Design the small gear on the output shaft of a gear motor that turns a softener's valve. It runs at 2 rpm, for minutes a night, at a rated 4 N m.

Work from the shaft's axis, with z 0 at the top of a fixed post that carries the gear's weight. The post is under 5 mm across and stands 6.5 mm off the axis. The shaft comes from above, 8 mm across with a flat 3 mm from its axis, and ends at z 2.8. A fixed plate closes the room at z 19.8. The driven gear has 56 teeth, module 1.25, 20° pressure angle, at a centre distance of 45.625 mm. Its teeth lie between z 0.3 and 17.8 and get thinner upward by 0.6° a side. Air is damp. One per unit, 60,000 a year.

The centre distance leaves 17 teeth, a pitch diameter of 21.25 mm. At 4 N m the tooth force is 376 N. The usual form factor of 0.30 is for a full tooth with a rounded root. This one is thinned and drafted, and with a sharp root it would be 1.64 mm thick there, halfway down. Loaded at the tip, it takes 345 N at a lever of 2.67 mm. Over 17.5 mm of width, the root would see 6 × 345 × 2.67 / (17.5 × 1.64²) = 117 MPa.

The flat is pressed hard too. Torque loads only half of it, 2.65 mm wide and about 16.5 long. With the force two thirds of the way out, 4,000 / 1.77 = 2,260 N presses on 44 mm², a mean of 52 MPa. I therefore choose PPS-GF40, which is hard, creeps little and takes up no water.

Sharp corners there can double the 117 MPa, past the 180 or so at which this plastic breaks. I therefore give the tooth roots a radius of 0.4 mm. The weakest section is then 1.72 mm thick, at a lever of 2.41 mm, and sees 6 × 345 × 2.41 / (17.5 × 1.72²) = 96 MPa. A radius of this size still adds about a quarter, which makes 120. The driven gear's tips leave 0.5 mm of room, of which it takes less than 0.4.

It is moulded with its draft the other way round from the driven gear's: the teeth get thinner downward, so the flanks meet along their whole width. Each tooth is 0.12 thinner for backlash. A hub 14 across adds 1.5 mm of grip on the shaft and stops short of the plate. The bore is parallel, with 0.05 mm of play all round, so the gear slides on by hand and the shaft's flat bears along its whole length. With a draft of 0.6° the flat would bear only near the hub, since at the shaft's end the gap would be 0.17 mm wider. If a third of the length bore, the mean there would be 155 MPa, not 52. In the mould, a sleeve pushes the gear off a core pin that is polished lengthwise.

The model, in FreeCAD:

```python
"""Pinion, about the shaft's axis. The top of the post, z 0 in the brief, is z 108.7 here."""

import math
import FreeCAD as App
import Part
from FreeCAD import Vector

DRAFT = 0.6
MODULE = 1.25
PINION_TEETH = 17
ROOT_R = 0.4
GEAR_Z = 109
GEAR_TOP = 126.5
MOUNT_Z = 128.5
SHAFT_D = 8
SHAFT_FLAT = 3


def post(d, z0, z1, draft=DRAFT):
    """A boss or core pin, d across at z0 and drafted toward z1."""
    h = abs(z1 - z0)
    return Part.makeCone(
        d / 2, d / 2 - h * math.tan(math.radians(draft)), h, Vector(0, 0, z0), Vector(0, 0, z1 - z0)
    )


def frustum(start, end):
    """A solid with flat sides between two outlines of as many corners."""
    sides = [[start[i - 1], start[i], end[i], end[i - 1]] for i in range(len(start))]
    faces = [Part.Face(Part.makePolygon(p + [p[0]])) for p in [start, end] + sides]
    return Part.Solid(Part.Shell(faces))


def gear(teeth, z0, z1, draft=DRAFT):
    """Involute teeth of 20 degrees, each thinned 0.12 for backlash, laid at z0 and drafted toward z1."""
    pitch = MODULE * teeth / 2
    base, root, tip = pitch * math.cos(math.radians(20)), pitch - 1.25 * MODULE, pitch + MODULE
    start = max(base, root)
    middle = (start + tip) / 2
    foot = root - MODULE  # the teeth reach into the core
    inset = abs(z1 - z0) * math.tan(math.radians(draft))

    def involute(r):
        a = math.acos(min(base / r, 1))
        return math.tan(a) - a

    def half(r):
        return (math.pi * MODULE / 2 - 0.12) / (2 * pitch) + involute(pitch) - involute(r)

    def at(r, side):
        return Vector(r * math.cos(half(r)), side * r * math.sin(half(r)), 0)

    # The core's flats are the floors of the gaps, its corners lie inside the teeth
    flat = root * math.cos(math.pi / teeth - half(root))

    def core_outline(z, d):
        r = (flat - d) / math.cos(math.pi / teeth)
        angles = [2 * math.pi * k / teeth for k in range(teeth)]
        return [Vector(r * math.cos(a), r * math.sin(a), z) for a in angles]

    def tooth_outline(z, d):
        a = half(root)
        x0, x1 = foot, at(tip, 1).x - d
        y0, y1 = [x * math.tan(a) - d / math.cos(a) for x in (x0, x1)]
        return [Vector(x0, -y0, z), Vector(x1, -y1, z), Vector(x1, y1, z), Vector(x0, y0, z)]

    body = frustum(core_outline(z0, 0), core_outline(z1, inset))
    tooth = frustum(tooth_outline(z0, 0), tooth_outline(z1, inset))
    # Above the base circle a cone rounds each flank; below the floors its edge is buried in the core
    for side in (-1, 1):
        arc = Part.Circle(at(start, side), at(middle, side), at(tip, side))
        tooth = tooth.common(post(2 * arc.Radius, z0, z1, draft).translated(arc.Center))
    body = body.multiFuse(
        [tooth.rotated(Vector(0, 0, 0), Vector(0, 0, 1), 360 * k / teeth) for k in range(teeth)]
    ).removeSplitter()

    def at_root(edge):
        """Whether this is one of the long edges between a flank and the floor of a gap."""
        c = edge.CenterOfMass
        return abs(c.z - (z0 + z1) / 2) < 1 and math.hypot(c.x, c.y) < (root + start) / 2

    # Sharp roots would break this stiff plastic
    return body.makeFillet(ROOT_R, [e for e in body.Edges if at_root(e)])


def shaft(play, z0, z1):
    """The D-shaped shaft with play all round."""
    flat = Part.makeBox(20, 20, z1 - z0, Vector(SHAFT_FLAT + play - 20, -10, z0))
    return Part.makeCylinder(SHAFT_D / 2 + play, z1 - z0, Vector(0, 0, z0)).common(flat)


pinion = (
    gear(PINION_TEETH, GEAR_TOP, GEAR_Z)
    .fuse(post(14, GEAR_TOP, MOUNT_Z - 0.5))
    .cut(shaft(0.05, GEAR_Z, MOUNT_Z - 0.5))  # parallel, so that the flat bears all along
    .removeSplitter()
)

result = pinion
Part.show(result)
```
